When a transport robot parks at its charger, a steadying shoe comes in from the side over the vehicle's ledge, rubs there and presses down with up to 50 N; this pad takes the rubbing. Take x outward from the vehicle's centreline. The pad lies on a 2 mm plastic strip that covers the ledge from x = 398 to 474. Under the strip, the flat of a 4 mm steel floor ends at x = 414, and beyond it a rubber safety edge lies 2 mm below the strip and must not be pressed. Two M4 threads in the floor sit at x = 407, 60 mm apart. The shoe passes 10 mm or more above the strip. Oily factory air; 120 a year.

The pad must slide well and must not bend down onto the safety edge. I choose acetal sheet: it has low friction, and oil doesn't harm it. It is laser cut, then countersunk for the M4 heads, which must lie below the rubbing face. In countersinks 8.96 mm wide, the full width of an M4 head, it could sit flush, and the first wear would bring steel against the shoe. So they are 11 mm wide, which sets the heads (11 − 8.96)/2 = 1 mm down and leaves that much for wear.

The outer 60 mm stand free beyond the steel, which sets the thickness. For a pad 100 mm long and 8 mm thick, 50 N at the outer edge gives 50 × 60³/(3 × 2,800 × 4,267) = 0.3 mm. At 4 mm it would be eight times as much, 2.4 mm, enough to press on the safety edge. At 8 mm the top also stays 2 mm under the lowest path of the shoe.

The pad covers the strip's full 76 mm width. Its two outer corners are rounded to 8 mm.

The part in build123d (millimetres):

```python
"""Dock pad."""

from build123d import *

deck_t = 8
dock_x, dock_y, dock_w, dock_l = 398, 100, 76, 100
dock_screws = [(407, dock_y - 30), (407, dock_y + 30)]
dock_sink = 11  # an M4 head is 8.96 wide, so it lies 1 mm below the rubbing face
CLEAR = {3: 3.4, 4: 4.5, 5: 5.5, 6: 6.6, 8: 9, 10: 11, 12: 13.5}


def at_z(z):
    return Plane.XY.offset(z)


def about(centre, points):
    return [(centre[0] + u, centre[1] + v) for u, v in points]


def outline(points, plane=Plane.XY):
    """A face through the points (u, v); a third number rounds that corner."""
    with BuildSketch(plane) as face:
        with BuildLine():
            Polyline([p[:2] for p in points], close=True)
        make_face()
        for u, v, *radius in points:
            if radius:
                fillet(face.vertices().sort_by_distance((u, v, 0))[0], radius[0])
    return face.sketch


def countersunk(plane, points, d, sink_d, depth=20):
    """Clearance holes under the plane, sunk for ISO 10642 heads."""
    with Locations(plane), Locations(*points):
        CounterSinkHole(CLEAR[d] / 2, sink_d / 2, depth, 90)


with BuildPart() as part:
    extrude(outline([(dock_x, -dock_l / 2), (dock_x + dock_w, -dock_l / 2, 8), (dock_x + dock_w, dock_l / 2, 8), (dock_x, dock_l / 2)]), deck_t)
    countersunk(at_z(deck_t), about((0, -dock_y), dock_screws), 4, dock_sink)

result = part.part
```
